Two ball bearings, 12 mm in bore and 8 mm wide, carry the spindle of a turbomolecular pump at 48,000 rpm, and this part joins them to the rotor. Measured up from the lower bearing's underside, the bearings begin at 0 and 116 mm, a tube of 12.012 mm bore that carries the motor magnet fills the space between them, and the aluminium rotor's hub, 14.000 mm in bore, sits from 133 to 160 mm; the bearings' inner rings are 17.1 mm across, and bearings and tube must come off downward without disturbing the rotor, whose bore widens with speed and heat. In clean gas under vacuum it bears about 18 N of weight in any direction, 48 N of bearing preload and 0.1 N m from the motor; the yearly number is 1,000.

Bearings get changed and the rotor joint must not, so bearings and tube go on from below. One nut on an M10 × 0.75 thread at the lower end clamps bearings and tube against a 16 mm shoulder, which touches only the 17.1 mm inner ring. Both bearing seats are ground to 12.004 mm. Between them the shaft is 11.9 mm thick over 84 mm, so the upper bearing passes freely.

Above the shoulder a 22 mm collar carries the hub's end face. The hub sits on 14.045 mm, 0.045 mm tight, so that part of the seat still grips when the bore widens. An M10 thread above it takes the rotor's nut.

I turn the shaft, 180 mm long, from 420 stainless, harden it to about 34 HRC and grind the seats. The steel needs no plating in the vacuum, and the hardness protects the seats when bearings slide over them. Grooves beside both threads give the tool room to run out.

The part in CadQuery (millimetres):

```python
"""Shaft. The origin is its lower end, 7 mm below the lower bearing's underside.
Names that end in _Z are heights over the pump's floor, which lies 70 mm below that underside."""

import cadquery as cq

HUB_Z = 203
NUT_Z = 230
HUB_BORE = 14
BEARING_ID = 12
BEARING_W = 8
LOWER_Z = 70
UPPER_Z = 186
JOURNAL_R = BEARING_ID / 2 + 0.002
HUB_SHRINK = 0.045
QUILL_R = 8
SHAFT_Z = LOWER_Z - 7
SHAFT_TOP_Z = NUT_Z + 13


def over(foot, *corners):
    """Corners (radius, height over the floor), counted from a piece's own foot."""
    return [(r, z - foot) for r, z in corners]


def section(outside, inside):
    """Half section of a turned piece, between two contours that both rise."""
    return cq.Workplane("XZ").polyline([*outside, *reversed(inside)]).close()


def band(r0, r1, z0, z1):
    return section([(max(r0, r1), z0), (max(r0, r1), z1)], [(min(r0, r1), z0), (min(r0, r1), z1)])


QUILL_Z = LOWER_Z + BEARING_W
ABUT_Z = UPPER_Z + BEARING_W
COLLAR_R = 11
HUB_SEAT_R = (HUB_BORE + HUB_SHRINK) / 2  # both ground: the seat's upper half stays tight when speed and heat widen the hub
SHAFT_LOWER = over(SHAFT_Z, (4.4, SHAFT_Z), (5, SHAFT_Z + 0.6), (5, LOWER_Z + 0.5), (JOURNAL_R, LOWER_Z + 0.5),
                   (JOURNAL_R, ABUT_Z), (QUILL_R, ABUT_Z), (QUILL_R, ABUT_Z + 1), (COLLAR_R, ABUT_Z + 4))
SHAFT_UPPER = over(SHAFT_Z, (COLLAR_R, HUB_Z), (HUB_SEAT_R, HUB_Z), (HUB_SEAT_R, NUT_Z - 2.5), (6.6, NUT_Z - 1), (5, NUT_Z - 1),
                   (5, SHAFT_TOP_Z - 1), (4, SHAFT_TOP_Z))
SHAFT_RELIEFS = [(5, 4.4, SHAFT_LOWER[2][1] - 1.5, SHAFT_LOWER[2][1]), (HUB_SEAT_R, 3.9, SHAFT_UPPER[-3][1], SHAFT_UPPER[-3][1] + 3)]
SHAFT_WAIST = (QUILL_R, 5.95, QUILL_Z + 12 - SHAFT_Z, UPPER_Z - 12 - SHAFT_Z)  # the upper bearing passes it freely

shaft = section(SHAFT_LOWER + SHAFT_UPPER, [(0, 0), (0, SHAFT_TOP_Z - SHAFT_Z)]).revolve(360, (0, 0), (0, 1))
for relief in SHAFT_RELIEFS + [SHAFT_WAIST]:
    shaft = shaft.cut(band(*relief).revolve(360, (0, 0), (0, 1)))

result = shaft
```
